This wall closes the back of a mower's channel-shaped steel chassis, ties its two sides together and lets the batteries out. The channel is 508 mm wide outside, with a 4 mm floor and sides and an 8 mm outer bend radius; its sides rise 356 mm. Measured from the centreline and the floor's underside, a drawer 188 mm wide slides out along the floor and reaches 220 mm high, and a second battery, lifted over a 29 mm lip, comes out as far as 194 mm to one side. A door over the opening is held by M6 screws at ±213 (heights 48 and 178), ±80 (236) and ±130 (14), and a panel above it by M6 at ±70 and ±210 (296). Through the door the wall holds the 27 kg drawer at 2 g, about 530 N. It is hosed down often; 200 are needed a year.

The wall has to be mostly hole and still hold the chassis square. I cut it from 4 mm S235, the same as the sides it is welded to, by laser, and powder coat it with the chassis.

The opening is stepped. Its lowest 21 mm is 190 mm wide and starts level with the floor's top, so the drawer slides straight out with 1 mm a side. Above that it widens to 400 mm for the second battery, and ends 223 mm up, 3 mm over the drawer. What remains is a strip 54 mm wide at each side, a band 95 mm high across the top, which ties the sides, and below the opening a foot 25 mm high at each side for the lowest door screws, with a 4 mm sill between them against the floor's end.

The lower corners have the channel's 8 mm radius. Twelve 8.7 mm holes take pressed-in M6 nuts, because 4 mm of plate gives a thread too little depth for screws that come out at each service. The drawer's 530 N is a mean of under 70 N for the eight door screws, but those nearest the drawer take more. If only two took it all, each would have 265 N, and an M6 holds several thousand.

The part in build123d (millimetres):

```python
"""Rear wall. x is measured from the centreline, y runs to the rear and z up.
The underside of the chassis floor is at z = 122, so the brief's heights are z - 122; the wall's outer face is at y = 963."""

from build123d import *

CLINCH_HOLE = 8.7
TUB_T = 4
TUB_X = 254
TUB_Z = 122
TUB_REAR = 959
FLOOR_Z = TUB_Z + TUB_T
REAR_Y, REAR_TOP = TUB_REAR + TUB_T, 440
HATCH_X = 200
HATCH_SPAN = (147, 345)
DOOR_SCREWS = [(213, 170), (213, 300), (80, 358), (130, 136)]
PANEL_SCREWS = [(x, 418) for x in (-210, -70, 70, 210)]
BATTERY = (181, 77, 167)
CRADLE_T = 2
CRADLE_PLAY = 1.5
CRADLE_X = BATTERY[0] / 2 + CRADLE_T + CRADLE_PLAY


def across(y):
    """The plane at y, with (x, z) as its axes; it faces forward."""
    return Plane.XZ.offset(-y)


def both_sides(half):
    """A half outline or a list of spots, followed by its mirror image."""
    return [*half, *((-c[0], *c[1:]) for c in reversed(half))]


def outline(plane, corners):
    with BuildSketch(plane) as sketch:
        Polygon(*(c[:2] for c in corners), align=None)
        for u, v, radius in (c for c in corners if len(c) == 3):
            fillet(sketch.vertices().sort_by_distance((u, v, 0))[0], radius)
    return sketch.sketch


def circles(plane, diameter, spots=((0, 0),)):
    with BuildSketch(plane) as sketch:
        with Locations(*spots):
            Circle(diameter / 2)
    return sketch.sketch


def cut(sketch, depth, both=False):
    extrude(sketch, depth, both=both, mode=Mode.SUBTRACT)


plane = across(REAR_Y)
with BuildPart() as part:
    extrude(outline(plane, both_sides([(TUB_X, TUB_Z, 8), (TUB_X, REAR_TOP, 3)])), TUB_T)
    cut(outline(plane, both_sides([(CRADLE_X + 1, FLOOR_Z), (CRADLE_X + 1, HATCH_SPAN[0], 5), *((HATCH_X, z, 5) for z in HATCH_SPAN)])), TUB_T)
    cut(circles(plane, CLINCH_HOLE, PANEL_SCREWS + both_sides(DOOR_SCREWS)), TUB_T)

result = part.part
```
